Behind the second contact of each pole, a motor breaker's current goes on to a magnetic trip coil. This part is the fixed contact and that link. Distances run outward from the pole's centre, heights from the arc chamber's floor.

- Contact tip 4 x 4 mm, centred at 9.3 mm, its back at height 14.3 mm.
- The arc must be driven outward above a plate stack 13.3 mm high, in room 7.5 mm wide from 13.6 mm out to its end at 26.5 mm; nearer in, from the tip's back up to the roof, it is at least 10.3 mm wide. A moving guide fills the first 3.5 mm.
- A housing slot at 12.4 mm, 9.5 x 1.11 mm, open from height 23.5 to 26 mm, holds the part. Below it the chamber's roof, at heights 20.5 to 22 mm, has an opening 8.3 mm wide that reaches out to 13.2 mm; the part passes through it.
- The coil's magnet frame is fixed to it at 11.8 mm, from height 33.8 mm up.
- One coil lead, 1.8 mm thick, stands upright 4 mm to one side, at heights 39 to 45.4 mm, and is joined here. The other passes 4 mm to the opposite side and must not touch.
- A heater begins at 14.5 mm.
- 20 A continuous, 50 kA faults; 900,000 a year.

The part has two jobs: to drive the arc away from the contact, and to carry the coil and its magnet frame. A strip of copper ETP, 1.2 mm thick, does both. It is cut and bent in a progressive die.

At the contact the strip folds back, with runs 6.2 mm apart between centres. The lower run's current is opposed to that in the moving contact, and the two push the arc outward along a horn 7 mm wide, which ends 0.8 mm before the wall. The fold stands nearer the pole's centre than the tip, so this holds over the whole contact. The upper run, farther off, pushes back only weakly on its way out to the riser.

The riser is 9.5 mm wide at the housing slot. Its shoulders rest on the slot's floor, and 0.15 mm barbs hold it. Above that it narrows to 5.3 mm, off centre. One edge stands 3.1 mm out and touches the upright lead along its length for welding. The other stops at 2.2 mm, 0.9 mm short of the second lead. The section left is 6.4 mm², or 3.1 A/mm² at 20 A. The riser's flat face takes the magnet frame.

The part in build123d (millimetres):

```python
"""Load rail. Y runs outward from the pole's centre; Z = 0 lies 6.5 mm below the arc chamber's floor."""

from build123d import *

DRAFT = 0.55
BARB = 0.15
END = 45
DECK = 27
SHOULDER = 60
BAR_T, BAR_HALF, EAR_HALF, BEND_R, HORN_HALF, HORN_END = 1.2, 4, 4.75, 1.2, 3.5, 25.7
TIP_T = 0.8
BRIDGE_Z = 14
CONTACT_GAP = 4
FIXED_Z = BRIDGE_Z + BAR_T + 2 * TIP_T + CONTACT_GAP
GUIDE_HALF = 3.5
LOAD_RISER = 12.4
EAR_Z = 30
CHUTE_Y = 13.6
COIL_WIRE = 1.8
COIL_R = 4
LEAD_X = COIL_R - COIL_WIRE / 2
YOKE_TOP = 55
CUT = Mode.SUBTRACT


def rise(sketch, z0, z1, mode=Mode.ADD, draft=None):
    """Extrudes a sketch from z0 to z1. If longer than 3 mm it narrows toward z1 by the mould's draft."""
    taper = DRAFT * (abs(z1 - z0) > 3) if draft is None else draft
    solids = extrude(sketch.sketch, abs(z1 - z0), taper=taper, mode=Mode.PRIVATE).solids()
    add([Pos(0, 0, z0) * (s if s.center().Z * (z1 - z0) > 0 else s.mirror(Plane.XY)) for s in solids], mode=mode)


def block(x0, x1, y0, y1, z0, z1, mode=Mode.ADD, draft=None, r=0, pair=False):
    """A rectangular pad or pocket; pair mirrors it to the other side."""
    with BuildSketch() as s:
        outline([(x0, y0), (x1, y0), (x1, y1), (x0, y1)], r)
        if pair:
            mirror(about=Plane.YZ)
    rise(s, z0, z1, mode, draft)


def outline(points, r=0, mode=Mode.ADD):
    """A polygon with round corners, in a sketch."""
    face = Face(Wire.make_polygon(points))
    face = face.fillet_2d(r, face.vertices()) if r else face
    add(face if face.normal_at().Z > 0 else -face, mode=mode)


def along_y(points, y0, y1, mode=Mode.ADD, sides=(1, -1)):
    """A profile of (x, z) points, extruded from y0 to y1, on both sides."""
    with BuildSketch(Plane.XZ.offset(-y0)) as s:
        for side in sides:
            outline([(side * x, z) for x, z in points])
    add(extrude(s.sketch, y1 - y0, dir=(0, 1, 0), mode=Mode.PRIVATE), mode=mode)


def strip(path, t, half, plane=Plane.YZ):
    """Sheet metal bent along a centre line."""
    with BuildSketch(plane) as s:
        with BuildLine(mode=Mode.PRIVATE) as centre:
            FilletPolyline(*path, radius=BEND_R + t / 2)
        for side in (Side.LEFT, Side.RIGHT):
            half_strip = Face(centre.wire().offset_2d(t / 2, side=side))
            add(half_strip if half_strip.normal_at().Z > 0 else -half_strip)
    extrude(s.sketch, half, both=True)


def rail(riser, *end):
    """A fixed contact, folded back so that its current drives the arc out along its horn. Two barbed ears hold it in the housing."""
    low, high, wide = FIXED_Z + BAR_T / 2, DECK + BAR_T / 2, EAR_HALF + 1
    strip([(HORN_END, low), (GUIDE_HALF + 1.6, low), (GUIDE_HALF + 1.6, high), (riser, high), *end], BAR_T, wide)
    ear = [(EAR_HALF + x, EAR_Z + z) for x, z in ((0, 0), (BARB, 1), (0, 1), (BARB, 2), (0, 2))]
    along_y([(wide, 0), (BAR_HALF, 0), (BAR_HALF, EAR_Z), *ear, (EAR_HALF, SHOULDER), (wide, SHOULDER)], 0, END, CUT)
    block(HORN_HALF, wide, CHUTE_Y - 1.6, END, FIXED_Z, FIXED_Z + BAR_T, CUT, pair=True)


with BuildPart() as p:
    rail(LOAD_RISER, (LOAD_RISER, YOKE_TOP - 2))
    for x0, x1 in ((LEAD_X, 6), (-6, -2.2)):  # one edge meets the coil's lower lead, the other clears the upper
        block(x0, x1, 0, 20, EAR_Z + 3.2, YOKE_TOP, CUT, draft=0)

result = p.part
```
